On top of a turbomolecular pump's rotor, a cover must close the well of the shaft nut and serve as the upper plane for balancing at 33,000 rpm. The rotor's top face is 58 mm across, and the blades begin at its edge; it has a central well 32 mm wide, in which nut and shaft end at least 14 mm below the face, and six M4 threads on a 42 mm circle. Balancing is done from above, through the inlet, with M3 set screws 4 mm long that weigh 0.15 g each; a debris screen later lies 37.5 mm above the rotor's face, the space is at high vacuum, and the cover comes off whenever bearings are changed. Plan for 400 a year.

Anything off centre here shakes the rotor, so the cover locates by a lip 3 mm long and 0.04 mm tight in the well. It then stays centred when the well widens at speed. Lip, seat and rim are turned in one chucking from 6061-T6. That is strong enough: the rim runs at 100 m/s, and the stress at the central hole is about 0.83 x 2,700 x 100² = 22 MPa.

The plate is 58 mm across, like the hub, so it covers no blades. Its 4 mm thickness takes the full length of a set screw. Twelve M3 threads lie on a 51 mm circle, near the rim, where a small mass corrects most. They go right through, so each screw tightens on the rotor's face. At speed one screw pulls outward with 0.00015 x 0.0255 x 3,456² = 46 N.

Six countersinks let the M4 heads lie flush. A 1.5 mm hole in the middle vents the well, which would otherwise leak trapped air slowly into the vacuum.

CAD program (OpenSCAD, mm):

```openscad
// Hub cover.

$fn = 96;

EDGE = 0.5;
CLEAR = 4.5;  // M4
TAP = 3;  // M3, threaded right through
HUB_D = 58;
COVER_T = 4;
HUB_PCD = 42;
HUB_N = 6;
BALANCE_PCD = 51;
BALANCE_N = 12;
SINK_D = 8.96;  // countersunk M4, ISO 10642
// the nut's well under it
WELL_D = 32;
VENT_D = 1.5;
COVER_LIP = 3;
COVER_TIGHT = 0.04;

lip = WELL_D + COVER_TIGHT;
eps = 0.01;


// A body of revolution about z, through corners [diameter, height].
module turned(corners) {
    rotate_extrude($fn = 192)
        polygon([for (c = corners) [c[0] / 2, c[1]]]);
}

// n children on a pitch circle, the first at angle start.
module polar(pcd, n, start = 0) {
    for (i = [0 : n - 1])
        rotate([0, 0, start + i * 360 / n])
            translate([pcd / 2, 0, 0])
                children();
}

// A hole through the cover and its lip.
module hole(d) {
    translate([0, 0, -COVER_LIP - eps])
        cylinder(d = d, h = COVER_LIP + COVER_T + 2 * eps);
}

// A clearance hole with a 90 degree countersink in the top face.
module countersunk(d, sink_d) {
    sink = (sink_d - d) / 2;
    hole(d);
    translate([0, 0, COVER_T - sink])
        cylinder(d1 = d, d2 = sink_d + 2 * eps, h = sink + eps);
}


difference() {
    turned([
        [0, -COVER_LIP],
        [lip - 2 * EDGE, -COVER_LIP],
        [lip, -COVER_LIP + EDGE],
        [lip, 0],
        [HUB_D, 0],
        [HUB_D, COVER_T - EDGE],
        [HUB_D - 2 * EDGE, COVER_T],
        [0, COVER_T]
    ]);
    hole(VENT_D);
    polar(HUB_PCD, HUB_N)
        countersunk(CLEAR, SINK_D);
    polar(BALANCE_PCD, BALANCE_N, 180 / BALANCE_N)
        hole(TAP);
}
```
